At the end of a slide away from its motor, a plate carries the lead screw's ball bearing, 22 mm outside and 7 wide. The screw's shoulder, level with the beam's end face, pushes the bearing outward with 100 N in work and 435 N in a jam. Only the outer ring, from 19 mm diameter outward, may be supported.

From the screw's axis, the beam's end offers two M5 threads 10 mm to each side and 26.5 below, and two 6 mm rods that stand out 2.2 mm, 19.5 to each side and 18.5 below. The base is 34 mm below the axis and carries only the beam. Load plates pass 14.5 mm above the axis and must clear this part. The carriage can run against its inner face, which should be flat. We need 1,500 a year, for indoor use.

The passing load sets the top edge. I put it 13 mm above the axis, which leaves 1.5 mm of air and 2 mm of metal over the bearing.

The plate is milled from 6061-T6 bar, 50 wide and 8 thick. The bearing is pressed into a 21.98 seat, 7 deep, and lies flush with the inner face. Behind it a 1 mm shoulder with a 19 mm hole holds the outer ring only. In a jam it shears with 435 / (π x 22 x 1) = 6.3 MPa.

The thrust acts 26.5 mm above the M5 screws. Beside their 10 mm counterbores 30 mm of full thickness is left, so the bending stress is 435 x 26.5 / (30 x 8² / 6) = 36 MPa, which 6061-T6 bears easily. One rod enters a 6.04 hole, the other a slot 6.8 long, both 2.5 deep, so the rods place the bearing and the screws only clamp.

CAD program (CadQuery, mm):

```python
"""Bearing plate."""

import cadquery as cq

CLEAR_D = {3: 3.4, 5: 5.5}
CBORE_D = {3: 6.5, 5: 10}
CORE_PITCH = 20
CORE_Z = 7.5
ROD_D = 6
ROD_Y = 19.5
ROD_Z = 15.5
AXIS_Z = 34
PLATE_T, PLATE_CORNER = 8, 2
PLATE_LIFT = 0.5  # only the beam lies on the base
BEARING_PLATE_W, BEARING_PLATE_H = 50, 47
PLATE_SINK = 5
PLATE_HOLES = [(s * CORE_PITCH / 2, CORE_Z - AXIS_Z) for s in (-1, 1)]
DOWEL_D, DOWEL_SLOT_L, DOWEL_SINK = ROD_D + 0.04, ROD_D + 0.8, 2.5  # a hole for the near rod, a slot for the far one
BEARING_D = 22
BEARING_W = 7
SHIELD_D = 19
BEARING_SEAT_D = BEARING_D - 0.02


def plate_blank(width, height, near):
    """An end plate about the screw's axis: the beam meets it at z = 0, y is up, and near is the sign of x at the near rod."""
    plate = (
        cq.Workplane("XY")
        .center(0, (height + PLATE_LIFT) / 2 - AXIS_Z)
        .rect(width, height - PLATE_LIFT)
        .extrude(PLATE_T)
        .edges("|Z and >Y")
        .chamfer(PLATE_CORNER)
        .faces(">Z")
        .workplane(origin=(0, 0, 0))
        .pushPoints(PLATE_HOLES)
        .cboreHole(CLEAR_D[5], CBORE_D[5], PLATE_SINK)
    )
    dowels = (
        cq.Workplane("XY")
        .pushPoints([(near * ROD_Y, ROD_Z - AXIS_Z)])
        .circle(DOWEL_D / 2)
        .pushPoints([(-near * ROD_Y, ROD_Z - AXIS_Z)])
        .slot2D(DOWEL_SLOT_L, DOWEL_D)
        .extrude(DOWEL_SINK)
    )
    return plate.cut(dowels)


result = (
    plate_blank(BEARING_PLATE_W, BEARING_PLATE_H, -1)
    .faces("<Z")
    .workplane(origin=(0, 0, 0))
    .cboreHole(SHIELD_D, BEARING_SEAT_D, BEARING_W)  # N7 seat for a 636, with a shoulder for its outer ring
)
```
